- Gives a hydraulic oil tank a flat, stiff top edge for a removable lid.
- The tank is welded sheet steel, 412 x 580 outside. Its walls are 3 thick, and 8 on one of the 580 sides.
- Lid: a 6 mm plate, 412 x 580, on a 3 mm rubber gasket that is squeezed to 2.4.
- The lid is held by M6 x 16 bolts, put in from above.
- Oil splashes against the underside while the vehicle drives; none may creep out past the bolts.
- Hands must get in for cleaning.
- Above the walls' top edge there are 72 before the lowered table's ribs.
- Five a year.

Three-millimetre walls can't hold a thread or keep a gasket flat, so the tank gets a frame of 15 mm S235. It follows the tank's outline and is 30 wide, which leaves an opening of 352 by 520 for cleaning.

The thickness comes from the threads. Ten M6 holes run along the middle of the frame, 183 to 191 apart. They are blind, since a through hole would let oil climb the bolt past the gasket. An M6 x 16 bolt reaches 7.6 below the squeezed gasket. I tap 9.5 deep and drill to 12.5 at full width. The point of the 5 mm drill, drawn flat here, goes 1.5 deeper, which still leaves 1 of solid plate underneath.

The frame is cut in one piece on the laser, with 10 mm radii inside, so there are no corner joints to leak or to grind flat. Then it is drilled, tapped and welded oil-tight onto the walls. The threads are masked for painting.

The part in build123d (millimetres):

```python
"""Tank rim."""

from functools import cache
from build123d import *

TANK = (412, 580, 383)
RIM_T = 15
RIM_W = 30
PITCH = {3: 0.5, 4: 0.7, 5: 0.8, 6: 1, 8: 1.25, 10: 1.5, 12: 1.75, 16: 2}
DOWN = (Align.CENTER, Align.CENTER, Align.MAX)


def tapped(d, depth, places):
    """Blind threads, drilled three pitches deeper."""
    with Locations(*places):
        Cylinder(d / 2, depth, align=DOWN, mode=Mode.SUBTRACT)
        Cylinder((d - PITCH[d]) / 2, depth + 3 * PITCH[d], align=DOWN, mode=Mode.SUBTRACT)


TANK_SCREWS = [(i * (TANK[0] - RIM_W) / 2, j * (TANK[1] - RIM_W) / 6) for i in (-1, 0, 1) for j in (-3, -1, 1, 3) if i or abs(j) == 3]


def tank_frame():
    with BuildSketch() as frame:
        Rectangle(TANK[0], TANK[1])
        RectangleRounded(TANK[0] - 2 * RIM_W, TANK[1] - 2 * RIM_W, 10, mode=Mode.SUBTRACT)
    return frame.sketch


@cache
def make_tank_rim():
    """Its threads are blind, so that no oil gets past the gasket."""
    with BuildPart() as rim:
        extrude(tank_frame(), RIM_T)
        tapped(6, 9.5, [Pos(*at, RIM_T) for at in TANK_SCREWS])
    return rim.part


result = make_tank_rim()
```
